Front body cover of a two-cabin delivery robot, 2,000 a year. Datum: robot centre on the floor, y forward.

- Cabin tubs, 300 mm wide and 330 deep, have floors at z 381 and 698 and heights of 250 and 180 at the back. They flare to mouths 307 mm wide and 257 and 187 high, which press 2 mm of foam against the cover's back at y 157. A 250 ml spill must stay in.
- Two steel uprights have front faces at y 140, x ±169, with screw holes at z 420, 560 and 800.
- Each door turns about x 165, y 173, held by two hinge blocks that reach forward from the right upright between x 157 and 175. A link and a lock tongue pass above each cabin. The doors close flush.
- Cameras 90 mm wide look out at z 676 and 901.
- A rear cover joins at y 0, with a 1.4 mm lip outside. Body width: 392 mm at z 676, 432 at z 956.
- On each side the bracket of a sensor pod, 52 mm wide and centred on y 0, crosses that seam at z 913 to 915, with a cable on top.
- The cover below meets it at z 366. The one above meets it at z 966, on a line that falls by 19° forward of y 60.

The uprights carry the doors, so this cover only has to close the body and seal the tubs. It is ABS, injection moulded with a general wall of 3 mm, in a tool that opens forwards.

Each door lies in a recess whose floor is at y 160, with its back at y 157 for the foam. The recess reaches 6 mm further on the hinge side, where the door's edge swings. The doorways are 300 mm wide, 233.5 and 163.5 mm high, and start 20 mm above the tub floors. A sill of 3.5 mm would hold back about 0.34 litres on a level floor, but less than 10 ml when the robot brakes at 2 m/s² and a spill runs toward the doors. The liquid then slopes by 2 / 9.81 = 0.204, and the 20 mm sill keeps back 300 × 20² / (2 × 0.204) mm³, or 294 ml. The price is 16.5 mm of doorway height, and goods must be lifted over the sill.

That sum is for liquid that has settled. Liquid that runs the tub's whole length in a stop reaches the sill at up to 1.15 m/s and can splash over. The tubs' designer is therefore asked for an absorbent mat on each floor, 275 × 325 × 5 mm, that takes up at least 250 ml, or 56% of its volume. The model still lacks these mats, and the robot must not carry drinks without them. Whether mat and sill together catch a glass that tips over during a stop must be tested with 250 ml of water before the robot carries drinks.

Slots let the hinge blocks, link and lock tongue through. The 32.5 mm band between the recesses takes the lower camera's window.

Six bosses end on the uprights at y 140 and are screwed from inside, so no screw shows. Along the side seams a thin tongue lies behind the rear cover's lip.

The part in CadQuery (millimetres):

```python
"""Front shell."""

import math
import cadquery as cq

X, Y, Z = cq.Vector(1, 0, 0), cq.Vector(0, 1, 0), cq.Vector(0, 0, 1)


def pair(x, y):
    return [(i * x, y) for i in (1, -1)]


def polar(length, degrees):
    return cq.Vector(length * math.cos(math.radians(degrees)), length * math.sin(math.radians(degrees)), 0)


def slope(degrees):
    return math.tan(math.radians(degrees))


WALL = 3
POCKET_WALL = 2
DRAFT = 1.2
SEAM = 0.5
LAP, LIP, LAP_PLAY, RIB_DRAFT = 5, 1.4, 0.35, 0.6  # at the side seams the rear half's lip lies over the front half's tongue
BOSS_D, PILOT_D = 8.4, 3.4  # for ST4.2 thread-forming screws
SHEET_T = 2
BRACKET_T = 4
BEAD_R = 275
GROOVE_TOP = 366
SKIN = [
    (340, 252, 252, 2.0, 252, 2.0),
    (396, 242, 247, 2.2, 247, 2.2),
    (452, 230, 242, 2.6, 239, 2.6),
    (508, 217, 239, 3.2, 228, 3.2),
    (564, 206, 237, 4.0, 217, 4.2),
    (620, 199, 236, 4.9, 209, 5.3),
    (676, 196, 236, 5.7, 206, 6.0),
    (732, 197, 236, 6.4, 205, 6.0),
    (788, 201, 237, 6.9, 205, 5.5),
    (844, 207, 238, 7.1, 205, 4.9),
    (900, 212, 239, 7.0, 205, 4.6),
    (956, 216, 240, 6.6, 205, 4.4),
    (1012, 218, 240, 6.2, 205, 4.3),
]
HEIGHT = 1000
CAP_Z = 966
BROW_Y = 60
BROW_ANGLE = 19
POD_X = 257
POD_NECK = 52
BUSH_FLANGE = 1
UPRIGHT_X = 169
UPRIGHT_Y = 130
TUBE = 20
CABIN_W = 300
CABIN_R = 12
CABIN_FLARE = 7
CABINS = LOWER, UPPER = (381, 250), (698, 180)  # floor and clear height
JAMB_Y = 160
DOORWAY_HALF = 178
HINGE_RELIEF = 6
SILL = 6
SPILL_SILL = 20  # from the tub's floor up to the doorway: keeps 250 ml back when the robot brakes at 2 m/s2
LINTEL = 21.5
BREATHER_D = 8
SHELL_SCREW_Z = (420, 560, 800)
CAMERA = (90, 20, 50)
CAMERA_Y = 155
FLOOR_WINDOW_H = 23
HINGE = cq.Vector(165, 173, 0)
LEVER_L = 35
LEVER_ANGLE = 185
LINK_L = 90
LINK_ANGLE = 225
MOTOR_AT, LEVER = HINGE + polar(LINK_L, LINK_ANGLE), polar(LEVER_L, LEVER_ANGLE)
SHOULDER_L = 4
EAR_RISE, PLATE_RISE = 9.5, 16.5  # top of the tub's mouth to the top of the door's hinge bracket, and from there to the plate that carries the door's motor
BRACKET_H = 186
BLOCK_H = 14
BLOCK_X = (-8, 10)
HEEL_H = 24
BLOCK_DROP = BRACKET_T + BUSH_FLANGE + BLOCK_H / 2
BLOCK_AT = (-BLOCK_DROP, BLOCK_DROP + SEAM - BRACKET_H)
STRIKE_X = -120
STRIKE_TOP = 7
STRIKE_W = 16


def doorway_top(cabin):
    return cabin[0] + cabin[1] + CABIN_FLARE


def doorway_span(cabin):
    """Middle and height of a doorway, from its spill sill to a lip over the tub's mouth."""
    low, high = cabin[0] + SPILL_SILL, doorway_top(cabin) - CABIN_FLARE / 2
    return (low + high) / 2, high - low


def ear_z(cabin):
    return doorway_top(cabin) + EAR_RISE


DRIVE_Z, TOP_Z = (ear_z(cabin) + PLATE_RISE for cabin in CABINS)
HEAD_Z = TOP_Z + SHEET_T
CAMERA_Z, FLOOR_WINDOW_Z = TOP_Z - CAMERA[1] / 2, DRIVE_Z + 12


def facing(y, x=0, z=0):
    """An upright sketch plane at y, with x to the right and z up; it looks toward -y."""
    return cq.Plane(origin=(x, y, z), xDir=(1, 0, 0), normal=(0, -1, 0))


def tapered(plane, width, height, radius, length, draft):
    """A rounded rectangle drawn out along the plane's normal; it widens by the draft."""
    grow = abs(length) * slope(draft)
    near = cq.Sketch().rect(width, height).vertices().fillet(radius)
    far = cq.Sketch().rect(width + 2 * grow, height + 2 * grow).vertices().fillet(radius + grow)
    return cq.Workplane(plane).placeSketch(near, far.moved(cq.Location((0, 0, length)))).loft(ruled=True)


def bosses(tips):
    """Screw bosses that grow from their tips into the jamb's wall."""
    cones = []
    for tip in tips:
        length = JAMB_Y - 1 - tip[1]
        cones.append(cq.Solid.makeCone(BOSS_D / 2, BOSS_D / 2 + length * slope(0.7), length, cq.Vector(*tip), Y))
    return cq.Compound.makeCompound(cones)


def pilots(tips):
    """The bosses' holes, cored down to the wall of the room."""
    cones = []
    for tip in tips:
        depth = JAMB_Y - WALL - tip[1] - 0.4
        cones.append(cq.Solid.makeCone(PILOT_D / 2, PILOT_D / 2 - depth * slope(0.6), depth, cq.Vector(*tip), Y))
    return cq.Compound.makeCompound(cones)


def skin_point(row, turn):
    """A point of one level of the body. Both halves lean in from the side seam by the draft."""
    z, half, rear, rear_n, front, front_n = row
    c, s = math.cos(turn), math.sin(turn)
    deep, n = (front, front_n) if s > 0 else (rear, rear_n)
    k = (abs(c) ** n + abs(s) ** n) ** (-1 / n)
    return cq.Vector((half - slope(DRAFT) * deep * abs(s) * k) * c * k, deep * s * k, z)


def skin(inset):
    sections, steps = [], 28
    for below, row, above in zip(SKIN[:1] + SKIN, SKIN, SKIN[1:] + SKIN[-1:]):
        points = []
        for turn in (k * math.pi / steps for k in range(2 * steps + 1)):
            along = skin_point(row, turn + 0.01) - skin_point(row, turn - 0.01)
            out = along.cross(skin_point(above, turn) - skin_point(below, turn)).normalized()
            points.append(skin_point(row, turn) - cq.Vector(out.x, out.y, 0) * (inset / (1 - out.z ** 2)))
        halves = (points[:steps + 1], points[steps:])
        sections.append(cq.Wire.assembleEdges([cq.Edge.makeSpline(half, parameters=list(range(steps + 1))) for half in halves]))
    return cq.Workplane(obj=cq.Solid.makeLoft(sections))


def side_view(points):
    """A y-z outline drawn right through the robot."""
    return cq.Workplane("YZ").polyline(points).close().extrude(400, both=True)


def cap_seam(lift):
    return [(-400, CAP_Z + lift), (BROW_Y, CAP_Z + lift), (400, CAP_Z + lift - (400 - BROW_Y) * slope(BROW_ANGLE))]


def door_span(cabin):
    """Middle and height of a door's recess."""
    low, high = cabin[0] - SILL, doorway_top(cabin) + LINTEL
    return (low + high) / 2, high - low


def front_form(inset):
    """The body with a recess for each door"""
    side = inset * POCKET_WALL / WALL
    form = skin(inset)
    for middle, height in map(door_span, CABINS):
        jamb = facing(JAMB_Y - inset, HINGE_RELIEF / 2, middle)
        form = form.cut(tapered(jamb, 2 * (DOORWAY_HALF + side) + HINGE_RELIEF, height + 2 * inset, 1.5 + inset, -100, 0.8))
    return form


def body_section(inset):
    """The right-hand half of the body at its side seam."""
    side = skin(0).edges(">X").val().translate(X * -inset)
    low, high = sorted((side.startPoint(), side.endPoint()), key=lambda end: end.z)
    rest = cq.Wire.makePolygon([high, Z * high.z, Z * low.z, low])
    return cq.Face.makeFromWires(cq.Wire.assembleEdges([side, *rest.Edges()]))


def inside_lap(section, draft=RIB_DRAFT):
    """All that lies inboard of a lap's face, on both sides, with its draft."""
    right = cq.Solid.extrudeLinear(section.translate(Y * (-SEAM / 2)), cq.Vector(slope(draft), 1, 0) * (2 * LAP))
    return cq.Workplane(obj=right).mirror("YZ", union=True)


def tongue_rebate():
    return cq.Workplane("XY").box(4 * BEAD_R, 2 * LAP + SEAM, 4 * HEIGHT).cut(inside_lap(body_section(LIP + LAP_PLAY)))


def pod_notches(side):
    """Where the pods' brackets and leads cross the side seams."""
    return tapered(facing(-side * LAP, z=HEAD_Z + 3), 4 * POD_X, 23, 2.5, -side * (POD_NECK / 2 + 2 + LAP), -DRAFT)


SHELL_TIPS = [(x, y, z) for z in SHELL_SCREW_Z for x, y in pair(UPRIGHT_X, UPRIGHT_Y + TUBE / 2)]
BREATHER = (0, JAMB_Y, doorway_top(LOWER) + LINTEL / 2)

room = front_form(WALL)
shell = (
    front_form(0)
    .cut(room.cut(bosses(SHELL_TIPS)))
    .intersect(side_view([(SEAM / 2, GROOVE_TOP), (400, GROOVE_TOP), *cap_seam(-1)[:0:-1], (SEAM / 2, CAP_Z - 1)]))
    .cut(tongue_rebate())
    .cut(pod_notches(1))
    .cut(cq.Workplane(facing(JAMB_Y, z=BREATHER[2])).circle(BREATHER_D / 2).extrude(WALL))
    .cut(pilots(SHELL_TIPS))
)

for cabin in CABINS:
    # doorway, with a lip and sill over the liner's mouth
    middle, height = doorway_span(cabin)
    shell = shell.cut(
        cq.Workplane(facing(JAMB_Y + 1, z=middle)).rect(CABIN_W, height).extrude(WALL + 2).edges("|Y").fillet(CABIN_R)
    )
    # slot for the link
    link_x = (HINGE.x + MOTOR_AT.x) / 2 + LEVER.x
    shell = shell.cut(
        cq.Workplane(facing(JAMB_Y + 1, link_x, ear_z(cabin) + SHOULDER_L / 2)).slot2D(LINK_L, 7).extrude(WALL + 2)
    )
    # slot for the strike
    shell = shell.cut(
        cq.Workplane(facing(JAMB_Y + 1, STRIKE_X - 2, ear_z(cabin) + STRIKE_TOP - SHEET_T / 2))
        .rect(STRIKE_W + 9, 7)
        .extrude(WALL + 2)
        .edges("|Y")
        .fillet(2)
    )
    # hinge blocks
    shell = shell.cut(
        cq.Workplane(facing(JAMB_Y + 1, HINGE.x + sum(BLOCK_X) / 2, ear_z(cabin)))
        .pushPoints([(0, z) for z in BLOCK_AT])
        .rect(BLOCK_X[1] - BLOCK_X[0] + 2 * SEAM, HEEL_H + 2)
        .extrude(WALL + 2)
    )

for z, height, radius in ((CAMERA_Z, CAMERA[1] + 1, 6.5), (FLOOR_WINDOW_Z, FLOOR_WINDOW_H, 4)):
    shell = shell.cut(tapered(facing(CAMERA_Y, z=z), CAMERA[0] + 1, height, radius, -60, RIB_DRAFT))

result = shell
```
